Each deposition tool holds five pots of liquid precursor. We build 20 tools a year, so plan for 100 pots. Some of the liquids are toxic or catch fire in air, and a leak at the bottom would empty the pot.

A pot holds 100 ml with room for vapour above it. It hangs from its lid, a disc 45 mm in diameter and 6 thick, which closes its mouth. Measure down from the lid's underside. In two of the five, the lid carries 6.35 mm tubes on centres 15 mm either side of the axis, and one of them reaches down 99 mm. The rim of a drip tray is at 132 mm.

Three pots stand in a row 66 mm apart, the middle one 20 mm out of line, steadied near the bottom by a rack that holds the middle pot at 45 mm and the other two round their heating jackets. The jackets are soft, 8 mm thick, made for 45 mm as well, and warm three pots to 130 °C. At times the inside is pumped to vacuum.

The worst place for a leak is under the liquid, so the pot has no joint there. It is turned and bored from solid 316L bar, and its only weld is at the rim, above the filling. A tube with a disc welded in would waste less metal, but would put a weld where the precursor stands all the time. Plain bar can still leak there: its inclusions are drawn out lengthwise, and may run right through the 3 mm floor. So the pots are made from bar remelted by electroslag or vacuum arc, whose inclusions are few and small, and which is bought with a certificate of the remelting. Every pot is tested with helium once its lid is welded on, and passes only if it leaks less than 10⁻⁹ mbar l/s.

Outside it is 45 mm, to match lid, jacket and rack. A 2 mm wall leaves a bore of 41 mm, which clears the lid's tubes by 2.3 mm. The bore is 106 mm deep and holds π/4 × 4.1² × 10.6 = 140 ml. The 100 ml stand 76 mm high, with 30 mm above for vapour, and the long tube ends 7 mm off the floor.

The floor is 3 mm thick. Under vacuum it sees 0.75 × 0.1 × 20.5² / 3² = 3.5 MPa, so strength doesn't decide it. A 1 mm radius inside the floor's corner and electropolishing make it easier to rinse clean. The pot ends 23 mm above the tray.

The model, in FreeCAD:

```python
"""Pot. Its bottom is at z = 0, and its rim, where the lid's underside lies, at z = 109."""

import FreeCAD as App
import Part
from FreeCAD import Vector

POT_D = 45
POT_H = 115
POT_WALL = 2
POT_FLOOR = 3  # cut across the bar's grain, so the 316L must be remelted
POT_LID_T = 6


def turned(radius, bottom, top, rounding):
    """A cylinder about the z axis with its bottom edge rounded."""
    body = Part.makeCylinder(radius, top - bottom, Vector(0, 0, bottom))
    edges = [e for e in body.Edges if abs(e.CenterOfMass.z - bottom) < 0.001]
    return body.makeFillet(rounding, edges)


def make_pot():
    r, top = POT_D / 2, POT_H - POT_LID_T
    pot = turned(r, 0, top, 2)
    return pot.cut(turned(r - POT_WALL, POT_FLOOR, top, 1))


result = make_pot()
Part.show(result)
```
